- Covers the wiring side of a robot's forked forearm and carries the customer's signal socket.
- Datum: elbow joint at x 0, wrist joint at x 210, both at z 0; y −41 is the seat, outward is −y; mm.
- Seat edge: wraps round radius 43.2 at x 0 and 35.2 at x 210, and starts at x 41.
- The elbow housing ends at x 39 and turns against the forearm there. The cover must not touch it.
- Seven M3 threads, 6 deep, at (x, z): (58, ±33), (131, ±31), (198, ±27), (238.5, 0).
- Inside: a moving wire loop centred at y −46.3; plug wires near x 100, centred out to y −51.
- Socket: M14 thread, 20 collar, 7 deep, with nut. Centre of its face at (180, −61, 0) in x, y, z; it faces the wrist, 32° from straight outward.
- Light hand loads; indoors.
- 400 a year for five years.

The wires need a smooth, closed room, and the socket needs a firm slanted face. Moulded PC-ABS, 2.5 mm thick, gives both in one piece. Five years at 400 a year make the mould worthwhile.

The shell rises only 14 mm from its seat. Its inside crown lies at y −52.5, which is 1.5 mm beyond the centres of the plug wires. The sides slope inward and the edges are well rounded, so the forearm stays slim.

The socket would not fit under that crown. A teardrop blister rises round it alone and is cut off square to the socket's axis.

Its hole slants 32° from the way the mould opens, so moulding it would need a slide. I drill it afterwards in a jig, 14.2 mm wide. The mould stays at two halves.

The end wall stands at about x 41, which keeps the 2 mm seam to the elbow. Each M3 × 8 screw sits in a well on a 3 mm floor and reaches 5 mm into the forearm.

The model, in CadQuery:

```python
"""Cable cheek cover."""

import math
import cadquery as cq

CLEARANCE = {2.5: 2.9, 3: 3.4, 4: 4.5, 5: 5.5, 6: 6.6, 8: 9}
COVER_WALL = 2.5
BOSS_R, BOSS_FLOOR = 5.5, 3  # screw bosses of the covers


def polar(radius, angle, about=(0, 0)):
    return about[0] + radius * math.cos(math.radians(angle)), about[1] + radius * math.sin(math.radians(angle))


FOREARM = 210
J5 = (FOREARM, 0)
SEAM_X = 39
SEAM_GAP = 2
ROOT_X = SEAM_X + SEAM_GAP
FORK_RIM = 41
FORK = [(*J5, 40), (0, 0, 48)]
FORK_COVER_LEVELS = [(FORK_RIM, 4.8), (52.5, 10, 12), (55, 27, 30)]  # distances from the XZ plane towards -Y
FORK_SCREWS = [(58, 33), (131, 31), (198, 27), (238.5, 0), (198, -27), (131, -31), (58, -33)]
BLISTER_R, BLISTER_RISE = 14, 16
SOCKET_FACE = cq.Plane(origin=(180, -61, 0), xDir=(0, 0, 1), normal=(*polar(1, -58), 0))


def side(level):
    return cq.Workplane("XZ").workplane(offset=level)


def outline(plane, circles, inset=0):
    """Lines and arcs drawn anticlockwise round two circles."""
    (ua, va, ra), (ub, vb, rb) = circles
    along = math.degrees(math.atan2(vb - va, ub - ua))
    spread = math.degrees(math.acos((ra - rb) / math.dist((ua, va), (ub, vb))))
    a, b = (ua, va), (ub, vb)
    ra, rb = ra - inset, rb - inset
    return (
        plane.moveTo(*polar(ra, along + spread, a))
        .threePointArc(polar(ra, along + 180, a), polar(ra, along - spread, a))
        .lineTo(*polar(rb, along - spread, b))
        .threePointArc(polar(rb, along, b), polar(rb, along + spread, b))
        .close()
    )


def lofted(circles, levels):
    """An outline lofted through levels, each (level, inset) or (level, inset, radius of the edge there)."""
    wires = [outline(side(level), circles, inset).val() for level, inset, *_ in levels]
    body = cq.Workplane(obj=cq.Solid.makeLoft(wires, True))
    for level, _, *radius in levels:
        if radius:
            body = body.edges().filter(lambda e: abs(e.Center().y + level) < 1e-4).fillet(radius[0])
    return body


def inside(levels, wall):
    """The levels of the room in a shell that is open at its first level and closed at its last."""
    slopes = [math.atan2(b[1] - a[1], b[0] - a[0]) for a, b in zip(levels, levels[1:])] + [math.pi / 2]
    room = [(levels[0][0] - 1, levels[0][1] + wall / math.cos(slopes[0]) - math.tan(slopes[0]))]
    for (level, inset, *radius), a, b in zip(levels[1:], slopes, slopes[1:]):
        mitre = wall / math.cos((b - a) / 2)
        room.append((level - mitre * math.sin((a + b) / 2), inset + mitre * math.cos((a + b) / 2), *[r - wall for r in radius]))
    return room


def drafted(x):
    """A block whose root end, at x, leans with the draft."""
    return (
        cq.Workplane("XY")
        .polyline([(x, 0), (280, 0), (280, -80), (x + 80 / 45, -80)])
        .close()
        .extrude(70, both=True)
    )


def socket_blister(wall):
    """The teardrop on this cover, cut off at the socket's face."""
    ridge = cq.Plane(origin=(180, -56, 0), xDir=(0, 0, 1), normal=(*polar(1, -BLISTER_RISE), 0))
    start = cq.Workplane(ridge).workplane(offset=-62)
    drop = outline(start, [(0, 0, BLISTER_R), (0, -10, BLISTER_R + 0.5)], wall).extrude(90)
    beyond = cq.Workplane(SOCKET_FACE).workplane(offset=-wall).rect(300, 300).extrude(100)
    below = side(FORK_RIM + 3).center(180, 0).rect(300, 300).extrude(-100)
    return drop.cut(beyond).cut(below)


def rim_point(x, z):
    """The point of the rim's outline that is nearest to a screw."""
    (end_x, _, end_r), (_, _, root_r) = FORK
    inset = FORK_COVER_LEVELS[0][1]
    if z == 0:
        return end_x + end_r - inset, 0
    angle = math.copysign(math.acos((root_r - end_r) / FOREARM), z)
    reach = root_r - inset - x * math.cos(angle) - z * math.sin(angle)
    return x + reach * math.cos(angle), z + reach * math.sin(angle)


# outside, with its sunk screw seats
skin = (
    lofted(FORK, FORK_COVER_LEVELS)
    .intersect(drafted(ROOT_X - 0.9))
    .union(socket_blister(0))
)
seats = (
    side(FORK_RIM + BOSS_FLOOR)
    .pushPoints(FORK_SCREWS)
    .circle(BOSS_R - COVER_WALL + 0.1)
    .extrude(45 - BOSS_FLOOR, taper=-1)
)
screw_holes = (
    side(FORK_RIM - 1)
    .pushPoints(FORK_SCREWS)
    .circle(CLEARANCE[3] / 2)
    .extrude(BOSS_FLOOR + 2)
)
skin = skin.cut(seats).cut(screw_holes)

# room, less the screw bosses and the ribs that tie them to the wall
room = (
    lofted(FORK, inside(FORK_COVER_LEVELS, COVER_WALL))
    .intersect(drafted(ROOT_X - 0.9 + COVER_WALL))
    .union(socket_blister(COVER_WALL))
)
bosses = (
    side(FORK_RIM - 2)
    .pushPoints(FORK_SCREWS)
    .circle(BOSS_R + 0.2)
    .extrude(47, taper=-1)
)
room = room.cut(bosses)
for spot in FORK_SCREWS:
    rib = lofted([(*spot, 3), (*rim_point(*spot), 3)], [(FORK_RIM - 2, 0), (FORK_RIM + 45, -0.6)])
    room = room.cut(rib)

socket_hole = cq.Workplane(SOCKET_FACE).circle(14.2 / 2).extrude(-4)

result = skin.cut(room).cut(socket_hole)
```
